A truck's driven wheel is steered by a gearmotor that stands beside it. This gear turns the wheel's gearbox about its upright axis.

- The gearmotor's shaft is 30 mm thick, parallel to the steering axis and 218 mm from it. It gives 195 N m.
- Steering needs 1000 N m at the wheel, with peaks of 1400.
- The gear sits on the gearbox's round spigot of 190 mm. The inner ring of a slewing bearing, 266 mm in outer diameter, lies on top.
- Eight M10 screws on a 236 mm circle pass through the whole stack.
- The nearest wall is 202 mm from the steering axis.
- Travel is 92° each way, at up to 52°/s, greased, in a dusty wheel bay.
- 40 are needed each year.

1000 from 195 N m asks for at least 5.13:1. A centre distance of 218 mm with module 4 gives 109 teeth in all. A pinion of 17, the fewest that stay clear of undercut, leaves 92 here: 5.41:1, or 1050 N m. The tip circle is 376 mm, which clears the wall by 14.

At 1400 N m the teeth carry 1400 / 0.184 = 7.6 kN. On a face 25 mm wide that is about 170 MPa at the root, which C45 bears; hardening is for wear. The teeth are thinned by 0.25 mm for backlash.

The blank is cut from plate, bored and hobbed. The bore keeps 0.2 mm for grinding after hardening, so it centres true on the spigot. Eight 11 mm holes pass the screws.

The teeth go all the way round, though little more than half are used. Once they wear, the gear can be turned by 180° on the same screws.

CAD program (FreeCAD, mm):

```python
"""Steering gear."""

import FreeCAD as App
import Part
from FreeCAD import Vector
from math import acos, cos, degrees, pi, radians, sin, tan

MODULE = 4
GEAR_TEETH = 92
BACKLASH = 0.25
GEAR_T = 25
GEAR_BORE = 190
STACK_PCD = 236
CLEAR = {3: 3.4, 4: 4.5, 5: 5.5, 6: 6.6, 8: 9, 10: 11, 12: 13.5, 16: 17.5, 20: 22}  # ISO 273, medium


def polar(r, angle):
    return Vector(r * cos(radians(angle)), r * sin(radians(angle)), 0)


def ring(d, count, start=0):
    return [polar(d / 2, start + k * 360 / count) for k in range(count)]


def boss(spots, d, height, z=0):
    return Part.makeCompound([Part.makeCylinder(d / 2, height, spot + Vector(0, 0, z)) for spot in spots])


def holes(spots, d, reach=70):
    return boss(spots, d, 2 * reach, -reach)


STACK_BOLTS = ring(STACK_PCD, 8, 22.5)


def teeth(count, height):
    """Involute teeth of 20 degrees, one of them on +x."""
    pitch, involute = MODULE * count / 2, lambda a: tan(a) - a
    base, root, tip = pitch * cos(radians(20)), pitch - 1.25 * MODULE, pitch + MODULE
    half = lambda r: degrees((pi * MODULE / 2 - BACKLASH) / (2 * pitch) + involute(radians(20)) - involute(acos(base / r)))
    knee = root + 0.3 * MODULE
    start = max(base, knee + 0.1)
    rise = [(r, half(r)) for r in (start + (tip - start) * f for f in (0, 0.15, 0.4, 0.7, 1))]
    foot, waist = (rise[0][1] + degrees(flare * MODULE / root) for flare in (0.22, 0.02))
    edges = []
    for a in (k * 360 / count for k in range(count)):
        edges += Part.makePolygon([polar(root, a - foot), polar(knee, a - waist), polar(start, a - rise[0][1])]).Edges
        flank = Part.BSplineCurve()
        flank.interpolate([polar(r, a - h) for r, h in rise])
        edges.append(flank.toShape())
        edges.append(Part.makeLine(polar(tip, a - rise[-1][1]), polar(tip, a + rise[-1][1])))
        flank = Part.BSplineCurve()
        flank.interpolate([polar(r, a + h) for r, h in reversed(rise)])
        edges.append(flank.toShape())
        edges += Part.makePolygon([polar(start, a + rise[0][1]), polar(knee, a + waist), polar(root, a + foot), polar(root, a + 360 / count - foot)]).Edges
    wheel = Part.Face(Part.Wire(edges))
    return wheel.extrude(Vector(0, 0, height))


GRIND = 0.2  # on a bore, left for after hardening
cut = True

if cut:
    gear = teeth(GEAR_TEETH, GEAR_T)
else:
    gear = boss([Vector(0, 0, 0)], MODULE * (GEAR_TEETH + 2), GEAR_T)
gear = gear.cut(holes([Vector(0, 0, 0)], GEAR_BORE if cut else GEAR_BORE - GRIND))
gear = gear.cut(holes(STACK_BOLTS, CLEAR[10]))

result = gear.Solids[0]
Part.show(result)
```
